On top of a robot's sensor mast, an emergency stop and an aerial need a common seat. The mast is a 30 mm square profile with two 6.6 mm holes running fore and aft, 37 and 67 mm below its top. The stop is a box 68 × 68 mm with M4 threads in its base at ±27 by ±20 mm and a lead that leaves downward, 16 mm behind and 25 mm to the right of its centre, seen from behind. The aerial is a 50 mm puck with two M4 threads 32 mm apart and leads from its middle; it needs open sky to the left of the stop. Expect a 200 N thump on the button, and rain. One goes on each of 50 machines a year.

A thump on the button comes straight down, so it should land close to the mast; here it lands 10 mm in front of it. I fold one angle from 4 mm 5052: an 88 mm leg goes down the mast's back to both holes, and the shelf passes forward over its top.

The button's centre is 44 mm from the leg's outer face. The thump bends the corner with about 200 N × 40 mm = 8 N m; on 70 × 4²/6 = 187 mm³ that is 43 MPa.

The shelf is 78 mm long. A wing reaches 90 mm to one side, so the puck sits beside the stop with 5 mm between them. The wing starts 20 mm from the leg's outer face, well past the 4 mm bend radius, so the fold stays a plain 70 mm line. A 10 mm hole passes the stop's lead and a 14 mm one the aerial's. The shelf's outer corners are rounded against snagging. The leg's two lower corners stand 20 mm out on each side of the mast, where square ones would catch a sleeve or a cable, so they are rounded to 5 mm.

The model, in FreeCAD:

```python
"""Stop bracket. It is fitted upside down: its shelf lies over the mast's top.

STOP_Z and MAST_BOLT_Z are heights over the ground, where the mast's top lies at 572.
The origin is on the leg's outer face, at the mast's middle; z = 0 is the shelf's upper face as fitted, 10 mm over the mast's top.
"""

import math

import FreeCAD as App
import Part
from FreeCAD import Vector

SHEET_R = 4
MAST_BOLT_Z = (505, 535)
SENSOR_W = 70
SENSOR_L = 78
SENSOR_T = 4
STOP_Z, STOP_LEG, STOP_WING, CABLE_HOLE = 582, 88, (20, 90), 10  # wing for the aerial: from, reach
STOP_X = 44
STOP_FIX = [(x, y) for x in (-27, 27) for y in (-20, 20)]
STOP_LEAD = (-16, -25)
AERIAL_AT = (46, 64)
AERIAL_FIX = [(0, 16), (0, -16)]
CLEAR = {2.5: 2.7, 3: 3.4, 4: 4.5, 5: 5.5, 6: 6.6, 8: 9, 10: 11}
X, Y, Z = Vector(1, 0, 0), Vector(0, 1, 0), Vector(0, 0, 1)


def outline(corners):
    """A face from corners (u, v) or (u, v, radius)."""
    points = [Vector(c[0], c[1], 0) for c in corners]
    bends = []
    for i, corner in enumerate(corners):
        p = points[i]
        if len(corner) == 3:
            r = corner[2]
            a = (points[i - 1] - p).normalize()
            b = (points[(i + 1) % len(points)] - p).normalize()
            half = a.getAngle(b) / 2
            setback = r / math.tan(half)
            middle = p + (a + b).normalize() * (r / math.sin(half) - r)
            bends.append((p + a * setback, middle, p + b * setback))
        else:
            bends.append((p, None, p))
    edges = []
    for i, (start, middle, end) in enumerate(bends):
        edges.append(Part.LineSegment(bends[i - 1][2], start).toShape())
        if middle is not None:
            edges.append(Part.Arc(start, middle, end).toShape())
    return Part.Face(Part.Wire(edges))


SENSOR_BEND, SENSOR_SIDE = SENSOR_T + SHEET_R + 1, SENSOR_W / 2
STOP_SCREWS = [(STOP_X + x, y) for x, y in STOP_FIX]
AERIAL_SCREWS = [(AERIAL_AT[0] + x, -AERIAL_AT[1] + y) for x, y in AERIAL_FIX]
STOP_BRACKET = ([(SENSOR_BEND, -SENSOR_SIDE), (STOP_WING[0], -SENSOR_SIDE, 6), (STOP_WING[0], -STOP_WING[1], 15), (SENSOR_L, -STOP_WING[1], 15), (SENSOR_L, SENSOR_SIDE, 5), (SENSOR_BEND, SENSOR_SIDE)], STOP_LEG,
                [*[(x, y, CLEAR[4]) for x, y in STOP_SCREWS + AERIAL_SCREWS], (STOP_X + STOP_LEAD[0], -STOP_LEAD[1], CABLE_HOLE), (AERIAL_AT[0], -AERIAL_AT[1], CABLE_HOLE + 4)],
                [(0, STOP_Z - z, CLEAR[6]) for z in MAST_BOLT_Z])


def mast_bracket(shelf, leg, shelf_holes, leg_holes):
    t = SENSOR_T
    plate = outline(shelf).extrude(Z * t)
    profile = outline([(0, 0, t + SHEET_R), (SENSOR_BEND, 0), (SENSOR_BEND, t), (t, t, SHEET_R), (t, leg), (0, leg)])
    profile.rotate(Vector(0, 0, 0), X, 90)
    profile.translate(Y * SENSOR_SIDE)
    body = plate.fuse(profile.extrude(Y * -SENSOR_W)).removeSplitter()
    holes = [Part.makeCylinder(d / 2, t, Vector(x, y, 0), Z) for x, y, d in shelf_holes]
    holes += [Part.makeCylinder(d / 2, t, Vector(0, y, z), X) for y, z, d in leg_holes]
    return body.cut(holes)


bracket = mast_bracket(*STOP_BRACKET)
# the leg's lower corners, which stand out beside the mast
corners = [e for e in bracket.Edges
           if e.CenterOfMass.z > STOP_LEG - 0.01 and abs(e.CenterOfMass.y) > SENSOR_SIDE - 0.01]
result = bracket.makeFillet(5, corners)
Part.show(result)
```
